We need the fixed end of a wheel arm's pivot on an indoor robot, 400 a year. The chassis wall is 4 mm mild steel, and you may choose the hole in it. The arm swings 6.8 degrees each way on a shoulder screw: 16 mm shoulder, M12 thread reaching 18 mm past the shoulder.

Measured from the wall's outer face, the shoulder must seat 6 mm out. A plastic bush with a 24 mm flange turns against that same face. Inside the wall there is 25 mm of room.

The arm hangs on one side only. Expect about 125 N across the screw, 20 mm from the seat, plus 19 N m of bending from the wheel's overhang and side forces at the tyre. The screw is taken out for repairs, so the thread must survive that. The axis must be square to the wall after assembly.

About 21 N m of bending reaches the seat, far too much for a thread in a 4 mm wall. A turned boss in S235 spreads it, and welds to the wall without trouble.

A 24 mm shank goes through the wall and reaches 16 mm behind its outer face. A 32 mm collar stops against that face and stands 6 mm proud, which sets the seat without a gauge. The collar is wider than the bush's 24 mm flange, so the flange runs on a full ring of steel.

The boss is 22 mm long in all, so the screw's 18 mm stays inside it with the thread fully backed. Around the M12 thread the shank keeps 6 mm of wall.

It is turned from bright bar. Welding would pull a finished thread out of line, so the hole is drilled to size and tapped only once the boss sits in its wall. A 0.8 mm chamfer leads the shank in.

CAD program (OpenSCAD, mm):

```openscad
// Pivot boss.

$fn = 96;

WALL_X = 154;
PIVOT_THREAD = 12;
BOSS_SHANK = 24;
BOSS_COLLAR = 32;
BOSS_L = 16;
BOSS_FACE_X = WALL_X + 6;

// z = 0 lies on the wall's outer face.
module pivot_boss_profile() {
    shank = BOSS_SHANK / 2;
    collar = BOSS_COLLAR / 2;
    face = BOSS_FACE_X - WALL_X;
    polygon([
        [shank - 0.8, -BOSS_L],
        [shank, 0.8 - BOSS_L],
        [shank, 0],
        [collar, 0],
        [collar, face - 0.5],
        [collar - 0.5, face],
        [PIVOT_THREAD / 2, face],
        [PIVOT_THREAD / 2, -BOSS_L]
    ]);
}

rotate_extrude() pivot_boss_profile();
```
